The upper case of a small bench centrifuge covers rotor and mains parts and carries the controls. Datum: shaft axis at bench level, front −y, millimetres. It stands at z 9 round a base 222 square, with a front bay 130 wide to y −139 about x 20.5 and a rear tongue 43 wide, 47 high at x 68 that takes the cord's plug. Four 3.5 tapping screws rise at (±70, −94) and (±100, 64) through ears topped at z 90; a bowl's rim at z 100.5 squeezes a 3 thick foam ring, inner radius 102.7. The rotor reaches radius 96 at z 95 and 46 at z 149. A lid's 94.4 lip snaps under an edge 5 below its seat. Timer and M10 potentiometer sit in front, 74 apart, read from above; two countersunk M3 screws, 15 either side of the timer's shaft and 8 below it, hold the timer, and a tab 9.3 right of the potentiometer's shaft keeps it from turning; a 22 switch at right, y −63, z 48. Splashes, ethanol, bleach; 20,000 a year.

Mains parts lie inside and 20,000 are needed, so this is an injection moulding in flame-retardant ABS, with a 2.5 mm wall and 1° of draft. A conical shroud follows the rotor, from 210 mm across at the deck to a flat top 123 across, and ends in a 95 mm mouth. The mouth's edge turns down 5 mm and gives the lid's catches something to snap under. Inside, a ring of 101 mm radius hangs down to z 100, just below the bowl's rim, so spray drips into the bowl and not on the foam outside it. Four 7 mm bosses with 2.8 mm pilots come down to z 90 and clamp the ears. The control panel leans back 20° so that the scales face a user who looks down; its holes run level, so one slide can form them. Two ribs behind the tongue's top take the push of the plug.

The lid's catches alone let go at about 5 N, even while the rotor turns at 4000 rpm and its rim runs at 40 m/s. So the housing has a seat for a lid lock that holds until the rim is below 2 m/s, about 200 rpm, and lets the motor run only with the lid shut. Beside the mouth the lock would hang in the rotor's spray, so it sits under the deck in the front left corner, outside the bowl and 118 mm from the shaft. Two more 7 mm bosses, 26 apart, take its 3.5 x 13 tapping screws, and leave room for a body 18 across and 45 high. Its 8 mm bolt rises through a tube in the deck, whose 3 mm kerb keeps puddles out. A bolt at one side would still let the other side lift, so the mouth's edge has two 40° notches: lugs on the lid drop through them, and a 20° clockwise turn takes them under the edge. The bolt then only has to stop the lid from turning back.

The lock is bought, for 24 V and continuous duty: a spring holds its bolt up, 6 mm above the kerb, only current draws it down, and a contact closes when it is up. The rest is asked of three other designers:

- Lid: two lugs out to radius 49.3 and 38° long. The leading half is 1.3 thick and passes under the edge; the other half is full height and stops the turn at the notch's end. In place of the tab, a ribbed arm runs down over the shroud to z 108.5, with a 9 mm hole for the bolt at radius 118 and a magnet at radius 128, above a reed switch glued under the deck. If the timer is wound first, the arm stops against the side of the raised bolt. With 2 mm of arm round the hole, the magnet is then (4.5 + 2 + 4) × 128 / 118 = 11 mm short of its place, and the reed switch must still be open, or the motor would start with the lid unlocked.
- Speed board: the motor runs only with the reed switch and the bolt's contact both closed. The lock is fed ahead of the timer, so that it can open after the timer has stopped the motor, and gets current only while the timer is off and the rotor is below 200 rpm, when the coasting motor gives about 24 × 200 / 4000 = 1.2 V. Winding the timer then lets the bolt rise and close its contact before the motor starts.
- Base: a 4 mm hole at (−90, −76), through which a tool draws the bolt in a power cut, once the rotor is at rest.

Until the lock and all three changes are in, the hazard stands, and the centrifuge must not be sold.

The model, in FreeCAD:

```python
"""Housing."""

import math
import FreeCAD as App
import Part
from FreeCAD import Vector

UP, DOWN = Vector(0, 0, 1), Vector(0, 0, -1)
WALL, DRAFT = 2.5, 1
LEAN = math.tan(math.radians(DRAFT))
WIDTH, CORNER_R = 228, 14
BOTTOM_Z, SHOULDER_Z, DECK_Z, TOP_Z = 9, 94, 105, 159
BEVEL, EDGE_R = 25, 3
SHROUD_R, SHROUD_TOP_R, SHROUD_EDGE_R = 105, 65.5, 8
MOUTH_R, MOUTH_Z = 47.5, 154
BOSS_X, BOSS_W, BOSS_FRONT, BOSS_TOP_Z, BOSS_CORNER_R, BOSS_EDGE_R = 20.5, 136, -142, 77, 15, 3.5
SLOPE = 20
PANEL = App.Placement(Vector(BOSS_X, -131.5, 57.5), App.Rotation(Vector(1, 0, 0), 90 - SLOPE))
KNOB_PITCH = 74
TIMER_AT, POT_AT = [Vector(side * KNOB_PITCH / 2, 0, 0) for side in (-1, 1)]  # on the panel
FRONT_POST, REAR_POST = (70, -94), (100, 64)  # case screws
POSTS = [(side * x, y) for x, y in (FRONT_POST, REAR_POST) for side in (-1, 1)]
SCREW_BOSS_D = 7
EAR_Z, BOWL_WALL = 88, 2
DRIP_R, DRIP_Z, DRIP_H, RIB = 101, 100, 7, 1.5  # a ring leads spray from the shroud into the bowl
CASE_PILOT = 2.8
LOCK_R, LOCK_ANGLE, LOCK_PITCH = 118, 220, 26  # the lid lock's bolt, outside the bowl, and the screws either side of it
LOCK_BORE, LOCK_KERB = 8.4, 3  # a tube guides the 8 mm bolt, and its kerb keeps puddles out
NOTCH_R, NOTCH_ARC = 49.8, 40  # the lid's lugs drop through two notches and turn under the mouth's edge


def on_wall(facing, along, z):
    """A place on the drafted outer wall that faces this many degrees from +x; its z points out and its y up."""
    place = App.Placement(
        Vector(WIDTH / 2 - (z - BOTTOM_Z) * LEAN, along, z),
        App.Rotation(Vector(0, 1, 0), Vector(-LEAN, 0, 1), Vector(1, 0, LEAN), "ZXY"),
    )
    return App.Placement(Vector(0, 0, 0), App.Rotation(UP, facing)) * place


SWITCH_AT, SWITCH_D = on_wall(0, -63, 48), 22
INLET_X = 68
INLET_PANEL = 3
TONGUE_W, TONGUE_H, TONGUE_LAP = 43, 47, 4.5  # the base's tongue carries the inlet, and is keyed to the housing at its top
BASE_PLAY = 0.3
TIMER_SCREWS = [Vector(-15, -8, 0), Vector(15, -8, 0)]  # a film glued to the panel covers their heads
POT_BUSH, POT_TAB = 10, 9.3
PANEL_HOLES = [
    (TIMER_AT, 8),
    *[(TIMER_AT + screw, 3.8) for screw in TIMER_SCREWS],
    (POT_AT, POT_BUSH + 0.6),
    (POT_AT + Vector(POT_TAB, 0, 0), 3.5),
]


def tapered(d, height, draft=DRAFT):
    """Radii and height of a drafted post that is d across at its tip."""
    return d / 2 + height * math.tan(math.radians(draft)), d / 2, height


def rounded(x, y, length, width, r, z, inset):
    """Outline at height z that lies inset inside a rounded rectangle centred on x, y."""
    dx, dy = length / 2 - r, width / 2 - r
    arcs = [
        Part.makeCircle(r - inset, Vector(x + sx * dx, y + sy * dy, z), UP, start, start + 90)
        for sx, sy, start in ((1, 1, 0), (-1, 1, 90), (-1, -1, 180), (1, -1, 270))
    ]
    edges = []
    for arc, following in zip(arcs, arcs[1:] + arcs[:1]):
        edges.append(arc)
        edges.append(Part.makeLine(arc.valueAt(arc.LastParameter), following.valueAt(following.FirstParameter)))
    return Part.Wire(edges)


def form(inset=0):
    """The housing's solid form, or what lies inset inside its skin."""
    shoulder = SHOULDER_Z - inset * math.tan(math.radians(BEVEL / 2))
    deck = DECK_Z - inset
    shoulder_inset = inset + (shoulder - BOTTOM_Z) * LEAN
    deck_inset = shoulder_inset + (deck - shoulder) * math.tan(math.radians(BEVEL))
    sections = [(BOTTOM_Z, inset), (shoulder, shoulder_inset), (deck, deck_inset)]
    box = Part.makeLoft([rounded(0, 0, WIDTH, WIDTH, CORNER_R, z, i) for z, i in sections], True, True)
    box = box.makeFillet(EDGE_R - inset, [e for e in box.Edges if e.CenterOfMass.z > deck - 0.01])

    boss_top = BOSS_TOP_Z - inset
    sections = [(BOTTOM_Z, inset), (boss_top, inset + (boss_top - BOTTOM_Z) * LEAN)]
    boss = Part.makeLoft(
        [rounded(BOSS_X, BOSS_FRONT / 2, BOSS_W, -BOSS_FRONT, BOSS_CORNER_R, z, i) for z, i in sections], True, True
    )
    panel = PANEL * App.Placement(Vector(0, 0, -inset), App.Rotation())
    boss = boss.cut(Part.makeBox(400, 400, 100, Vector(-200, -200, 0)).transformed(panel.toMatrix())).Solids[0]
    out = panel.Rotation.multVec(UP)
    rim = [
        e
        for e in boss.Edges
        if e.CenterOfMass.z > boss_top - 0.01 or abs((e.CenterOfMass - panel.Base).dot(out)) < 0.01
    ]
    boss = boss.makeFillet(BOSS_EDGE_R - inset, rim)

    spread = (SHROUD_R - SHROUD_TOP_R) / (TOP_Z - DECK_Z)

    def flank(z):
        return SHROUD_R - (z - DECK_Z) * spread - inset * (1 + spread**2) ** 0.5

    foot, top = DECK_Z - 3, TOP_Z - inset
    shroud = Part.makeCone(flank(foot), flank(top), top - foot, Vector(0, 0, foot))
    shroud = shroud.makeFillet(SHROUD_EDGE_R - inset, [e for e in shroud.Edges if e.CenterOfMass.z > top - 0.01])
    return shroud.fuse([box, boss]).removeSplitter()


def tongue(play=0):
    """Outline of the base's tongue, seen from behind."""
    height = TONGUE_H + play
    foot = TONGUE_W / 2 + play
    head = foot - height * math.tan(math.radians(2 * DRAFT))
    points = [
        Vector(INLET_X - foot, 0, BOTTOM_Z),
        Vector(INLET_X + foot, 0, BOTTOM_Z),
        Vector(INLET_X + head, 0, BOTTOM_Z + height),
        Vector(INLET_X - head, 0, BOTTOM_Z + height),
    ]
    return Part.Face(Part.makePolygon(points + points[:1]))


def plug_stops():
    """Two ribs that hang behind the tongue's top and take the push of the cord's plug."""
    foot = BOTTOM_Z + TONGUE_H - TONGUE_LAP
    ribs = []
    for x in (INLET_X - 9, INLET_X + 9):
        sections = []
        for z in (foot, DECK_Z):
            grow = (z - foot) * math.tan(math.radians(0.5))
            dx, dy = (RIB - 0.2) / 2 + grow, 9 + grow
            points = [
                Vector(x + sx * dx, WIDTH / 2 + sy * dy, z)
                for sx, sy in ((-1, -1), (1, -1), (1, 1), (-1, 1), (-1, -1))
            ]
            sections.append(Part.makePolygon(points))
        ribs.append(Part.makeLoft(sections, True, True))
    return Part.makeCompound(ribs)


housing = form().cut(form(WALL))

# the mouth's turned-down edge
mouth_h = TOP_Z - MOUTH_Z
housing = housing.fuse(Part.makeCylinder(MOUTH_R + 2, mouth_h - 1, Vector(0, 0, MOUTH_Z)))
housing = housing.cut(Part.makeCone(MOUTH_R, MOUTH_R + mouth_h * LEAN, mouth_h, Vector(0, 0, MOUTH_Z)))
housing = housing.removeSplitter()
mouth_edge = [e for e in housing.Edges if e.CenterOfMass.z > TOP_Z - 0.01 and e.BoundBox.XMax < MOUTH_R + 2]
housing = housing.makeFillet(2, mouth_edge)
for angle in (LOCK_ANGLE, LOCK_ANGLE + 180):  # notches for the lid's lugs
    notch = Part.makeCylinder(NOTCH_R, mouth_h + 2, Vector(0, 0, MOUTH_Z - 1), UP, NOTCH_ARC)
    turned = App.Placement(Vector(0, 0, 0), App.Rotation(UP, angle - NOTCH_ARC / 2))
    housing = housing.cut(notch.transformed(turned.toMatrix()))

drip_top = Vector(0, 0, DRIP_Z + DRIP_H)
housing = housing.fuse(Part.makeCone(*tapered(2 * (DRIP_R + RIB), DRIP_H), drip_top, DOWN))
housing = housing.cut(Part.makeCone(DRIP_R - DRIP_H * LEAN, DRIP_R, DRIP_H, drip_top, DOWN))
housing = housing.removeSplitter()

housing = housing.fuse(plug_stops().common(form(WALL / 2))).removeSplitter()

boss_h = DECK_Z - WALL - EAR_Z - BOWL_WALL
post_tops = [Vector(x, y, DECK_Z - WALL) for x, y in POSTS]
lock_turn = App.Rotation(UP, LOCK_ANGLE)
post_tops += [lock_turn.multVec(Vector(LOCK_R, side * LOCK_PITCH / 2, DECK_Z - WALL)) for side in (-1, 1)]
housing = housing.fuse([Part.makeCone(*tapered(SCREW_BOSS_D, boss_h, 0.5), p, DOWN) for p in post_tops])
housing = housing.removeSplitter()
housing = housing.cut(
    [Part.makeCone(CASE_PILOT / 2 - boss_h * LEAN / 2, CASE_PILOT / 2, boss_h, p, DOWN) for p in post_tops]
)

# the tube for the lid lock's bolt, from its kerb on the deck down to the lock
lock_at = lock_turn.multVec(Vector(LOCK_R, 0, DECK_Z))
tube_d, tube_h = LOCK_BORE + 2 * RIB, LOCK_KERB + WALL + boss_h
kerb = Part.makeCone(*tapered(tube_d, LOCK_KERB), lock_at, UP)
guide = Part.makeCone(*tapered(tube_d, boss_h, 0.5), lock_at - Vector(0, 0, WALL), DOWN)
housing = housing.fuse([kerb, guide]).removeSplitter()
bore_top = lock_at + Vector(0, 0, LOCK_KERB)
housing = housing.cut(Part.makeCone(LOCK_BORE / 2, LOCK_BORE / 2 + tube_h * LEAN / 2, tube_h, bore_top, DOWN))

level = App.Rotation(Vector(1, 0, 0), SLOPE).multVec(UP)
for place, d in PANEL_HOLES:  # level, as the slide draws
    start = place + Vector(0, 0, -WALL / 2) - level * (2 * WALL)
    housing = housing.cut(Part.makeCylinder(d / 2, 4 * WALL, start, level).transformed(PANEL.toMatrix()))
for screw in TIMER_SCREWS:  # countersinks
    sink = Part.makeCone(1.4, 3.4, 2, TIMER_AT + screw + Vector(0, 0, -2))
    housing = housing.cut(sink.transformed(PANEL.toMatrix()))

switch_depth = WALL + 0.1
switch_hole = Part.makeCylinder(SWITCH_D / 2 + 0.15, 2 * switch_depth, Vector(0, 0, -switch_depth))
housing = housing.cut(switch_hole.transformed(SWITCH_AT.toMatrix()))

inlet_depth = INLET_PANEL + 2 * BASE_PLAY
inlet = tongue(BASE_PLAY).translated(Vector(0, WIDTH / 2 - inlet_depth, 0))
housing = housing.cut(inlet.extrude(Vector(0, 2 * inlet_depth, 0)))

result = housing.removeSplitter()
Part.show(result)
```
